Eight spring strips in a network jack must be held in place as one unit, then soldered into a circuit board. Mm: y rearward from the jack's face, z up from its nose's underside, x from the middle.
- Strips: 0.4 thick, 0.6 wide, narrowing to 0.45 between y 15.4 and 15.9 for the tails, which end 0.5 behind the board; pitch 1.02 about x 0; centres, from x -3.57 up, at z 14.45, 13.5 and 13.98 in turn. The two at 13.98 drop to 12.55 between y 13.3 and 14.7. Ahead of y 12.5 all must flex freely.
- Housing: a room y 1.3–16.4, entered from behind, 12 wide and z 11.85–15.05 at its rear, narrowing forward by 0.6° a side; its roof is open 8.2 wide behind y 11.8.
- Board: front face y 16.4, 1.6 thick, locating holes 1.3 at x ±5.25, z 13.1; at most 0.7 free behind it. The tails' holes leave only 0.05 round each tail.
- Soldering heat at the tails; UL 94 V-0.
- 1,000,000 a year.

With 0.05 round each tail, eight loose strips would not find their holes together. Moulding the part round the strips fixes all eight at once. PBT with 30 % glass, V-0, stands the soldering heat close by.

The strips are gripped only from y 12.5 to 16.4, in a solid bar. The highest ones reach z 14.65, so the middle of the bar rises to 15.5 through the open roof and covers them by about 0.8.

Ahead of the bar, two cheeks run forward to y 3 outside the strips. They slide in the housing with 0.05 a side and keep the unit from tilting, while the space between them stays open for the springs. Their front edges are chamfered 0.2 to find the room.

Two 1.2 pegs enter the board's 1.3 holes. They end 0.6 behind the board, inside the 0.7 allowed, and have chamfered tips. Alone they don't lead the tails in: the tails reach the board when the pegs are only 0.1 into their holes, still on their 0.2 chamfers, with 0.15 a side free against the tails' 0.05. The strips' designer is therefore asked to coin the last 0.4 of each tail to a point, 0.15 off each side. That leaves 0.26 round its tip, more than the pegs' 0.15, so every tail finds its hole.

CAD program (CadQuery, mm):

```python
"""Carrier."""

import cadquery as cq

DRAFT = 0.6
PLAY, SHUT = 0.1, 0.05  # a side: the bar in the roof's opening, and the carrier in its room
TOP = 19.5
SEAM_Y = 16.4
OPENING_W = 8.2
LEAD_IN = 0.2
PITCH, WAYS = 1.02, 8
PIN_X = [(i - (WAYS - 1) / 2) * PITCH for i in range(WAYS)]
ROOM_W = 12
RAIL_Z = (11.85, 15.05)
STRIP_T, STRIP_W, PIN_W, BEND_R, TAPER = 0.4, 0.6, 0.45, 0.8, 0.5
LOW_Z, STAGGER, JOGGLE_Y, SHANK_Y = 13.5, 0.95, 13.3, 15.4
CONTACTS = {"Low": (LOW_Z, LOW_Z, PITCH), "High": (LOW_Z + STAGGER, LOW_Z + STAGGER, -PITCH),
            "Middle": (LOW_Z + STAGGER / 2, LOW_Z - STAGGER, 0)}  # heights of back and tail, and the step sideways
KINDS = [list(CONTACTS)[i % 3] for i in range(WAYS)]
BOW_R = BEND_R + STRIP_T / 2
CARRIER_Y = 3
CHEEK_X = 4.7
BAR_Y = 12.5
BAR_Z = 15.5
PEG_D = 1.2
PEG_X = 5.25
PEG_Z = 13.1
BOARD_T = 1.6
TAIL_OUT = 0.5
FLOOR_Y = SEAM_Y + BOARD_T


def drafted(width, zs, y0, y1):
    """A rectangle sketched at y0 and extruded forward with draft to y1."""
    return (
        cq.Workplane("XZ", origin=(0, y0, sum(zs) / 2))
        .rect(width, zs[1] - zs[0])
        .extrude(y0 - y1, taper=DRAFT)
    )


def contact_corners(kind):
    """From the tail forward, up a joggle if the back lies higher."""
    back, tail, _ = CONTACTS[kind]
    joggle = [(JOGGLE_Y + back - tail, tail), (JOGGLE_Y, back)] if tail < back else []
    return [(FLOOR_Y + TAIL_OUT, tail), *joggle, (CARRIER_Y, back)]


def contact_plan(kind):
    """Middle, place and width of the strip from its tail to the front of the carrier."""
    step = CONTACTS[kind][2]
    return [(step, FLOOR_Y + TAIL_OUT, PIN_W), (step, SHANK_Y + TAPER, PIN_W), (step, SHANK_Y, STRIP_W),
            (step, CARRIER_Y, STRIP_W)]


def make_contact(kind):
    """Wide where it bends, and narrow where it enters the board."""
    plan = contact_plan(kind)
    outline = (
        cq.Workplane("XY")
        .polyline([(x - w / 2, y) for x, y, w in plan] + [(x + w / 2, y) for x, y, w in reversed(plan)])
        .close()
        .extrude(TOP)
    )
    path = cq.Wire.makePolygon([cq.Vector(0, y, z) for y, z in contact_corners(kind)]).fillet(BOW_R)
    return (
        cq.Workplane("XZ", origin=(0, FLOOR_Y + TAIL_OUT, CONTACTS[kind][1]))
        .rect(3 * PITCH, STRIP_T)
        .sweep(path)
        .intersect(outline)
    )


# A bar that is moulded round the contacts and rises into the roof's opening, and two cheeks that run in the housing
carrier = drafted(ROOM_W - 2 * SHUT, (RAIL_Z[0] + SHUT, RAIL_Z[1] - SHUT), SEAM_Y, CARRIER_Y)
carrier = carrier.union(drafted(OPENING_W - 2 * PLAY, (LOW_Z, BAR_Z), SEAM_Y, BAR_Y))
carrier = carrier.cut(cq.Workplane("XZ", origin=(0, BAR_Y, 0)).rect(2 * CHEEK_X, 2 * TOP).extrude(BAR_Y))
carrier = carrier.edges("<Y").chamfer(LEAD_IN)

# Pegs for the board's locating holes
pegs = (
    cq.Workplane("XZ", origin=(0, SEAM_Y, 0))
    .pushPoints([(PEG_X, PEG_Z), (-PEG_X, PEG_Z)])
    .circle(PEG_D / 2)
    .extrude(-(BOARD_T + TAIL_OUT + PLAY))
)
carrier = carrier.union(pegs).edges(">Y").chamfer(LEAD_IN)

for x, kind in zip(PIN_X, KINDS):
    carrier = carrier.cut(make_contact(kind).translate((x, 0, 0)))

result = carrier
```
